Job: close the rear of a robot joint's motor, guide the shaft's rear bearing, and carry the brake.

The end face of the motor's case is the datum, distances backward. The case is Ø126 mm outside and Ø115.08 mm inside, with six M3 threads on Ø120.5, 60° apart. The windings end 3 mm before the datum. The bearing, 45 x 58 x 7, lies from 3.5 mm before the datum to 3.5 mm behind it and must be able to slide. A wave spring of Ø58 mm behind it needs 1.5 mm of height and pushes with 220 N. The brake bolts on at 6.5 mm; it has a Ø58 mm centring bore, 2 mm deep, and holds 6.5 N m. Its disc turns in a pocket right behind this bore, and the disc's Ø49 mm hub reaches forward to 7.5 mm. A cup that covers the brake has a Ø126.02 mm rim and must be centred too, from 3.5 mm on.

The shaft is Ø45 mm here. 1000 a year.

Everything at the motor's rear takes its centre from this disc. I turn it from 6061-T6, with bearing seat and pilot cut in one chucking so that they share an axis.

The pilot is Ø115.04 mm and enters the case by 2 mm, still 1 mm clear of the windings. The bearing's seat is Ø58.02 mm, a sliding fit. It holds 5.5 mm of the bearing's width and runs on 1.5 mm for the spring. A lip with a Ø54 mm bore stops the spring and clears the shaft by 4.5 mm and the hub of the brake's disc by 2.5 mm.

On the rear face a Ø57.94 mm spigot, 1.5 mm high, centres the brake and ends 0.5 mm short of the pocket in which its disc turns. The rim is Ø126 mm, level with the case, and the cover's cup slides over it.

Six 3.4 mm holes let the screws of brake and cup pass through into the case, so the disc needs no threads of its own. They clamp it at the same time.

The model, in build123d:

```python
"""End shield L. z runs backward, and the end face of the motor's case lies at z = 164.5. The board carrier is the cup that covers the brake."""

from dataclasses import dataclass
from functools import cache
from typing import NamedTuple
from build123d import *

SLIP = 0.04
BOND = 0.08
CLOSE = 0.02  # pilots that centre the gear, and seats of outer bearing rings
SEAM_SLIP = 0.06  # large spigot in its socket
LEAD_IN = 0.4
SEAM_GAP = 1
CLEARANCE = {3: 3.4, 4: 4.5, 5: 5.5, 6: 6.6, 8: 9, 10: 11, 12: 13.5}
CAP_HEAD = {3: (5.5, 2.5), 4: (7, 3), 5: (8.5, 4), 6: (10, 5), 8: (13, 6), 10: (16, 8), 12: (18, 10)}  # ISO 4762: head, key
HEAD_SINK = 0.2


class Screw(NamedTuple):
    d: int
    length: int
    count: int
    circle: float = 0


class Ring(NamedTuple):
    bore: float
    d: float
    width: float


class Seam(NamedTuple):
    """A spigot in a socket, held by radial screws under a rubber band."""
    spigot_d: float
    step_d: float
    band_d: float
    lap: float
    screw: Screw
    edge: float  # from the socket's rim to the screws


LARGE_SEAM = Seam(156, 166, 174, 16, Screw(5, 12, 24), 9.2)
PILOT = 2
LIP = 1.5
AIR = 1  # between parts that turn past each other
OUTER_NIP = 0.2  # the output bearing's outer ring stands this proud of its seat, more than the tolerance of its width
INNER_NIP = 0.02  # the hub's end is ground to its own bearing's measured width, so that the race clamp nips the inner ring and lies flat on the hub
TAIL_FLOAT = 0.7
ENCODER_SHIM = 0.5  # chosen from 0.1 to 1 to set the output ring's reading gap
SPRING_GAP = 1.5
BRAKE_FLANGE_T = 3
ENCODER_H = 4.5
ENCODER_RING_T = 2
ENCODER_GAP = 0.5
CARRIER_T, CARRIER_RIM, CARRIER_WINDOW_ANGLE = 5, (1.5, 3), 30  # plate; wall and depth of the rim that centres it; first of three windows
BOARD_WASHER = Ring(3.2, 6, 3)
BOARD_T = 1.6
GEAR_CASE_NOSE_D = 137
MOUNTING_SCREW = Screw(5, 20, 16, 147)
GROMMET_WEB = 0.7
AIR_TUBE_D = 4
ARM_AMPLIFIER = Ring(72, 104, 1.0)
AMPLIFIER_CIRCLES = (42, 63)


@dataclass(frozen=True)
class Drive:
    """One size of joint drive. z runs from the turning seam toward the cap."""
    tag: str
    seam: Seam
    sensor_hub_d: float
    sensor_rim_d: float
    sensor_recess: float
    spoke_w: float
    slit_w: float
    window_r: float
    amplifier: Ring
    amplifier_circle: float
    hub_screw: Screw
    dowel: Screw
    output_seal: Ring
    roller: Ring
    roller_z: float
    flange_d: float
    case_d: float
    case_rear_d: float
    case_screw: Screw
    race_clamp_t: float
    gear_size: int
    ratio: int
    gear_length: float
    cup_boss: Ring
    spline: Ring
    spline_screw: Screw
    cam_bore: float
    tube_bore: float
    tube_d: float
    tube_seal: Ring
    tail: Ring
    tail_name: str
    bundle_d: float
    shaft_seal: Ring
    ball: Ring
    ball_name: str
    spring_t: float
    spring_free: float
    stator: Ring
    winding: float
    rotor_bore: float
    lead_notch: float
    brake_d: float
    brake_t: float
    brake_screw: Screw
    motor_ring_d: float
    output_ring_d: float
    carrier_screw: Screw
    window_w: float
    board: Ring
    post_circle: float
    watts: int
    brake_torque: float
    rated: int
    peak: int
    air: bool = False

    split = property(lambda s: s.spline.d > s.case_d)
    sensor_z = property(lambda s: -SEAM_GAP - s.seam.lap)
    sensor_floor = property(lambda s: s.sensor_z + s.sensor_recess)
    roller_end = property(lambda s: s.roller_z + s.roller.width)
    hub_end = property(lambda s: s.roller_end - PILOT - INNER_NIP)
    flange_z = property(lambda s: s.roller_z + OUTER_NIP)
    flange_end = property(lambda s: s.roller_end + 3)
    gear_z = property(lambda s: s.roller_end + s.race_clamp_t)
    gear_end = property(lambda s: s.gear_z + s.gear_length)
    spline_z = property(lambda s: s.gear_end - s.spline.width)
    floor_z = property(lambda s: s.gear_end + PILOT * s.split)
    ball_z = property(lambda s: s.floor_z + s.shaft_seal.width + LIP)
    floor_end = property(lambda s: s.ball_z + s.ball.width)
    stack_z = property(lambda s: s.floor_end + AIR + s.winding)
    stack_end = property(lambda s: s.stack_z + s.stator.width)
    shield_z = property(lambda s: s.stack_end + s.winding + AIR)
    rear_ball_z = property(lambda s: s.shield_z - SPRING_GAP)
    case_end = property(lambda s: s.shield_z + PILOT)
    brake_z = property(lambda s: s.shield_z + s.ball.width + LIP)
    brake_end = property(lambda s: s.brake_z + s.brake_t)
    shaft_end = property(lambda s: s.brake_end + ENCODER_GAP + ENCODER_RING_T)
    output_ring_z = property(lambda s: s.brake_end + ENCODER_H + ENCODER_GAP)
    shim_z = property(lambda s: s.output_ring_z - ENCODER_SHIM)
    tail_z = property(lambda s: s.output_ring_z + ENCODER_RING_T + TAIL_FLOAT)
    carrier_z = property(lambda s: s.brake_z + BRAKE_FLANGE_T)
    carrier_top = property(lambda s: s.output_ring_z + CARRIER_T)
    carrier_d = property(lambda s: s.case_rear_d + 2 * CARRIER_RIM[0])
    board_z = property(lambda s: s.carrier_top + BOARD_WASHER.width)
    board_top = property(lambda s: s.board_z + BOARD_T)
    case_screw_z = property(lambda s: AIR + s.case_screw.d + HEAD_SINK)
    hub_screw_z = property(lambda s: s.sensor_floor + s.hub_screw.d + HEAD_SINK)
    ball_seat_d = property(lambda s: s.ball.d + CLOSE)
    brake_seat_d = property(lambda s: s.ball.bore - 2)
    encoder_seat_d = property(lambda s: s.ball.bore - 4)
    brake_pilot_d = property(lambda s: s.ball.d)
    ring_seat_d = property(lambda s: s.tube_d - 2)
    shim = property(lambda s: Ring(s.ring_seat_d + 0.1, s.tube_d + 2, ENCODER_SHIM))
    head_circle = property(lambda s: s.motor_ring_d + 8)
    bundle_y = property(lambda s: -s.air * (AIR_TUBE_D + GROMMET_WEB) / 2)
    air_y = property(lambda s: (s.bundle_d + GROMMET_WEB) / 2)


ARM_BOARD = Ring(24, 116, BOARD_T)
LARGE = Drive("L", LARGE_SEAM, sensor_hub_d=78, sensor_rim_d=132, sensor_recess=3, spoke_w=40, slit_w=7, window_r=6, amplifier=ARM_AMPLIFIER, amplifier_circle=AMPLIFIER_CIRCLES[1],
              hub_screw=Screw(10, 45, 8, 54), dowel=Screw(6, 40, 3, 62), output_seal=Ring(102, 116, 6), roller=Ring(90, 130, 16), roller_z=9,
              flange_d=162, case_d=GEAR_CASE_NOSE_D, case_rear_d=126, case_screw=Screw(5, 25, 16, MOUNTING_SCREW.circle), race_clamp_t=5,
              gear_size=45, ratio=160, gear_length=57, cup_boss=Ring(36, 72, 12), spline=Ring(116, 155, 19), spline_screw=Screw(8, 45, 16, 140), cam_bore=43,
              tube_bore=21, tube_d=30, tube_seal=Ring(30, 37, 4), tail=Ring(25, 32, 4), tail_name="6705", bundle_d=7.5,
              shaft_seal=Ring(45, 55, 4), ball=Ring(45, 58, 7), ball_name="6809", spring_t=0.5, spring_free=2.6,
              stator=Ring(74, 115, 45), winding=7, rotor_bore=51, lead_notch=18, brake_d=112, brake_t=16, brake_screw=Screw(3, 16, 3, 120.5),
              motor_ring_d=64, output_ring_d=49, carrier_screw=Screw(3, 35, 3, 120.5), window_w=30, board=ARM_BOARD, post_circle=84,
              watts=2000, brake_torque=6.5, rated=730, peak=1147)


class Holes(NamedTuple):
    """Like holes. Each place lies at a mouth, its z pointing out of the metal."""
    name: str
    places: list
    d: float
    depth: float
    pitch: float = 0
    through: bool = False
    counterbore: tuple = ()
    countersink: float = 0
    reamed: bool = False

    drill_d = property(lambda h: round(h.d - h.pitch + 0.01, 1))
    drill_depth = property(lambda h: h.depth + 2 * h.pitch)


def clear(name, places, d, depth, sunk=False):
    return Holes(name, places, CLEARANCE[d], depth, through=True, counterbore=(CAP_HEAD[d][0] + 0.5, d + HEAD_SINK) if sunk else ())


def drill(*sets):
    """Cuts sets of holes in the part that is being built."""
    for holes in sets:
        with Locations(*holes.places):
            if holes.counterbore:
                CounterBoreHole(holes.d / 2, holes.counterbore[0] / 2, holes.counterbore[1], holes.depth)
            elif holes.countersink:
                with Locations((0, 0, HEAD_SINK)):
                    CounterSinkHole(holes.d / 2, holes.countersink / 2 + HEAD_SINK, holes.depth + HEAD_SINK, 90)
            elif holes.pitch and not holes.through:
                CounterBoreHole(holes.drill_d / 2, holes.d / 2, holes.depth, holes.drill_depth)
            else:
                Hole(holes.d / 2, holes.depth)


UP, DOWN = Rot(0, 0, 0), Rot(180, 0, 0)


def circle_of(screw, z, facing=UP, start=None):
    first = 180 / screw.count if start is None else start
    return [Rot(0, 0, first + 360 * k / screw.count) * Pos(screw.circle / 2, 0, z) * facing for k in range(screw.count)]


def section(*corners, lead_in=LEAD_IN):
    """Half section of a turned piece from its corners (diameter, z), with a lead-in on every outside corner that has room for one."""
    points = [Vector(d / 2, z) for d, z in corners]
    if sum(a.cross(b).Z for a, b in zip(points, points[1:] + points[:1])) < 0:
        points.reverse()
    sides = [(p, p - a, b - p) for a, p, b in zip(points[-1:] + points, points, points[1:] + points[:1])]
    outside = [p for p, come, go in sides if p.X and come.normalized().cross(go.normalized()).Z > 0.9 and min(come.length, go.length) > 2.2 * lead_in]
    with BuildSketch(Plane.XZ) as half:
        Polygon(*points, align=None)
        if lead_in and outside:
            chamfer([v for v in half.vertices() if any((Vector(v) - p).length < 1e-6 for p in outside)], lead_in)
    return half.sketch


def brake_places(s, z, facing=UP):
    """The brake's own screws lie in the windows of the board carrier."""
    return circle_of(s.brake_screw, z, facing, start=CARRIER_WINDOW_ANGLE)


def carrier_places(s, z, facing=UP):
    return circle_of(s.carrier_screw, z, facing, start=CARRIER_WINDOW_ANGLE + 60)


def end_shield_section(s):
    """Its spigot centres the brake, and its rim the board carrier."""
    pilot, seat, lip, spigot = s.stator.d + BOND - SLIP, s.ball_seat_d, s.ball.d - 4, s.brake_pilot_d - SEAM_SLIP
    return section((seat, s.shield_z), (pilot, s.shield_z), (pilot, s.case_end), (s.case_rear_d, s.case_end), (s.case_rear_d, s.brake_z), (spigot, s.brake_z), (spigot, s.brake_z + LIP),
                   (lip, s.brake_z + LIP), (lip, s.brake_z - LIP), (seat, s.brake_z - LIP))


def end_shield_holes(s):
    return (clear("brake and carrier screws", brake_places(s, s.case_end, DOWN) + carrier_places(s, s.case_end, DOWN), s.brake_screw.d, s.brake_z - s.case_end),)


@cache
def make_end_shield(s):
    with BuildPart() as shield:
        revolve(end_shield_section(s), Axis.Z)
        drill(*end_shield_holes(s))
    return shield.part


result = make_end_shield(LARGE)
```
